Two of these sit on a servo motor's rotor, one at each end of its magnets, and give up material when the rotor is balanced for 6000 rpm; that makes 8,000 a year. Each goes on a ground shaft seat of 15.03 mm, the front one in a 3 mm space between a 22 mm shaft collar and the 23 mm rotor core, and each faces the ends of magnets that lie between 11.55 and 14.75 mm radius. The finished rotor must pass through a 31 mm stator bore, and runs at up to about 100 °C.

The ring touches the magnets' ends, so a steel one would short part of their flux. Aluminium 6061-T6 does not, and drills easily at the balancing machine. It is a plain turned part.

The 15 mm bore presses on with 0.03 mm of interference, which puts about 105 MPa of hoop stress in the ring. At 100 °C aluminium outgrows the steel shaft by about 0.013 mm, so the ring still grips.

The outside is 28 mm, 1.5 mm clear of the stator bore all round. The thickness is 3 mm, to fill the space at the collar. A 2.5 mm hole drilled 2 mm deep at 12.4 mm radius clears the shaft's collar and corrects about 0.33 g·mm. Edges are broken by 0.3 mm, which also starts the ring on its seat.

The model, in FreeCAD:

```python
"""Balancing ring."""

import FreeCAD as App
import Part
from FreeCAD import Vector

CORE_BORE = 15
BALANCE_D, BALANCE_T, BALANCE_EDGE = 28, 3, 0.3


def sleeve(d, length, edge):
    r = CORE_BORE / 2
    return [(r + edge, 0), (d / 2 - edge, 0), (d / 2, edge), (d / 2, length - edge), (d / 2 - edge, length), (r + edge, length), (r, length - edge), (r, edge)]


profile = sleeve(BALANCE_D, BALANCE_T, BALANCE_EDGE)

points = [Vector(x, 0, z) for x, z in profile]
face = Part.Face(Part.makePolygon(points + points[:1]))

result = face.revolve(Vector(0, 0, 0), Vector(0, 0, 1), 360)
Part.show(result)
```
